Please design a tray for the long cable runs of a driverless warehouse vehicle. Three identical ones are needed per vehicle, 600 a year: one along the outside of each side wall, standing out 96 mm past the wall's rear end, and one across the front wall. The walls are upright 10 mm steel plates in a frame that is welded and powder-coated as a whole.

Measured from the wall's face, the bundle is up to 43 mm wide and 12 mm high and weighs about 1 kg. It must be held at least every 120 mm by nylon ties, 4.8 x 1.3 mm, passed round it. Cables are laid in from above and leave at either end, or upward between the ties. Beside the walls there is room for 60 mm of width and 25 mm of height, over a length of 500 mm.

The load is trivial; holding the bundle and feeding the ties decide the shape. A channel of 2 mm S235 is laser-cut and bent twice, then welded by one flank to the wall and coated with the frame.

It is 50 mm wide outside, so 46 mm inside for the 43 mm bundle. The flanks stand 20 mm high, 18 mm above the floor, which keeps a 12 mm bundle in place while it is being laid. The length is 470 mm.

Ties need a way round the bundle although one flank lies against the wall. So at five places, 105 mm apart, both lower corners are cut away, 8 mm along the trough and 6 mm into floor and flank. A tie goes down through one corner, under the floor and up through the other. The cuts are made in the flat sheet. The laser leaves sharp edges, and cables would bear on them at the ends and ties at the corners. So all cut edges are rounded by about 0.5 mm before the sheet is bent, which also helps the coating to hold there. The program draws this rounding as a 0.5 mm chamfer. The flanks' upper corners at both ends are cut to a radius of 2 mm, so that no sharp point meets a cable that leaves there. The trough is symmetrical, so one pattern fits all three places.

The part in CadQuery (millimetres):

```python
"""Cable trough. The origin is at mid-length, in the middle of the floor's underside; the wall's face lies at y = 25 or y = -25."""

import cadquery as cq

SIDES = (-1, 1)  # the trough's two flanks
TROUGH = (470, 50, 20)
TROUGH_T = 2
STRAPPING_X = range(-210, 211, 105)
STRAPPING_SLOT = (8, 6)
EDGE_BREAK = 0.5  # on all cut edges: rounded in the flat sheet, drawn as a chamfer
CORNER_R = 2  # on the flanks' upper corners, where cables leave

# Bent at one thickness inside, open at the top and at both ends
trough = (
    cq.Workplane("XY")
    .box(*TROUGH, centered=(True, True, False))
    .edges("|X and <Z")
    .fillet(2 * TROUGH_T)
    .faces(">Z or <X or >X")
    .shell(-TROUGH_T)
)

slots = (
    cq.Workplane("XY")
    .pushPoints([(x, side * TROUGH[1] / 2) for x in STRAPPING_X for side in SIDES])
    .box(STRAPPING_SLOT[0], 2 * STRAPPING_SLOT[1], 2 * STRAPPING_SLOT[1])
)
trough = trough.cut(slots)  # for the ties

trough = trough.edges("|Y and >Z").fillet(CORNER_R)

cut_faces = trough.faces("%PLANE").sort(lambda face: face.Area())[:-6]  # all but the two sides of floor and flanks
# The chamfer runs on round the corners, and from each bend along the short flats beside it
trough = cut_faces.edges().filter(lambda rim: rim.Length() > TROUGH_T + EDGE_BREAK).chamfer(EDGE_BREAK)

result = trough
```
